A beam across the top of a hull, under its removable deck. 200 needed a year.
- Datum: the hull's middle, at the deck's underside.
- Hull walls: inner faces 267 mm to each side; the beam is welded between them.
- Two screw bosses for the customer's equipment stand on it, 200 mm to each side. Their feet are 30 mm across and 25 mm below the datum.
- Two deck ribs, 25 mm high, rest on it 55 mm to each side.
- Loads: 490 N down on each rib's place when 200 kg is set on the deck itself, or 1.5 kN up on each boss when the machine is hoisted.
- Inside a dry hull.

Both load cases bend a 534 mm span. Through the ribs it is 490 N × 212 mm, or 104 N m. Hoisting gives 1,500 N × 67 mm, about 100 N m. Neither is large, so the boss's foot sets the width: 40 mm less the rounded corners leaves a 31 mm flat for a 30 mm foot.

A 40 × 30 × 3 mm tube laid flat has about 3,170 mm³, so the stress is 33 MPa and the sag under the deck load about 0.3 mm. S235 is ample.

The tube is sawn square and needs no holes, because bosses and walls are welded to it. The walls close its ends, and it is powder coated with the hull.

CAD program (CadQuery, mm):

```python
"""Deck bearer. z runs across the hull from left to right, y up; the origin is the middle of the left end, 267 mm left of the brief's datum and 40 mm below it."""

import cadquery as cq

SHEET = 3
HULL_W = 540
HULL_X = HULL_W / 2
INSIDE_X = HULL_X - SHEET
BEARER = (40, 30, 3)


def tube_corner(section):
    return 1.5 * section[2]


section = BEARER
length = 2 * INSIDE_X

wide, high, wall = section
bore = (
    cq.Workplane("XY")
    .rect(wide - 2 * wall, high - 2 * wall)
    .extrude(length)
    .edges("|Z")
    .fillet(tube_corner(section) - wall)
)
piece = (
    cq.Workplane("XY")
    .rect(wide, high)
    .extrude(length)
    .edges("|Z")
    .fillet(tube_corner(section))
    .cut(bore)
)

result = piece
```
